- A robot's elbow has a steel end stop at each end of its range. This piece sits between the stop's anvil and the moving lug, and takes the blow.
- The lug meets it 142 mm from the elbow's axis, square to its end.
- The anvil is a flat steel face 19 mm high, which may be drilled or tapped. It can be placed to suit the buffer's length, up to 35 mm.
- It must bear the drive's peak torque of 3,400 N m again and again without lasting damage.
- In a crash at full speed it must absorb 0.7 kJ once, and then be quick to replace.
- Two per robot, 100 a year.

Rubber in this space couldn't take 0.7 kJ, and a spring would throw the arm back. A slug of soft metal that is crushed once does neither.

Peak torque brings 3,400 / 0.142 = 24 kN. A 16 mm slug of 6063-T6 has 181 mm² left around its 5 mm thread, so it sees 132 MPa and stays elastic.

In a crash it flows at about 250 MPa. Shortening from 28 to 17 mm takes 250 x 201 x 28 x ln(28/17) = 0.7 kJ, and the force ends near 83 kN. At 1.75 diameters long it is stubby enough to upset rather than fold.

It is sawn from bar and tapped M5 in one end for a stud, so a crushed one unscrews from the anvil.

The part in CadQuery (millimetres):

```python
"""A3 stop buffer."""

import math
import cadquery as cq

PITCH = {3: 0.5, 4: 0.7, 5: 0.8, 6: 1, 8: 1.25, 10: 1.5, 12: 1.75, 16: 2, 20: 2.5, 13.16: 1.337, 16.66: 1.337, 20.96: 1.814, 32: 1.5}  # 13.16 is G1/4, 16.66 is G3/8, 20.96 is G1/2
TAP_DRILL = {3: 2.5, 4: 3.3, 5: 4.2, 6: 5, 8: 6.8, 10: 8.5, 12: 10.2, 16: 14, 20: 17.5, 13.16: 11.8, 16.66: 15, 20.96: 19, 32: 30.5}
DRILL_POINT = math.tan(math.radians(20))  # of a 140 degree drill, per mm of radius

A3_BUFFER = (16, 28)
STUD_M, STUD_L = 5, 16


def stud_tap():
    r, core = STUD_M / 2, TAP_DRILL[STUD_M] / 2
    depth = STUD_L / 2 + 1.5
    drilled = depth + 3 * PITCH[STUD_M]
    return (
        cq.Workplane("XZ")
        .polyline([(0, 0), (r, 0), (r, depth), (core, depth), (core, drilled), (0, drilled + core * DRILL_POINT)])
        .close()
        .revolve(360, (0, 0), (0, 1))
    )


def crush_buffer(d, h):
    return cq.Workplane("XY").circle(d / 2).extrude(h).cut(stud_tap())


result = crush_buffer(*A3_BUFFER)
```
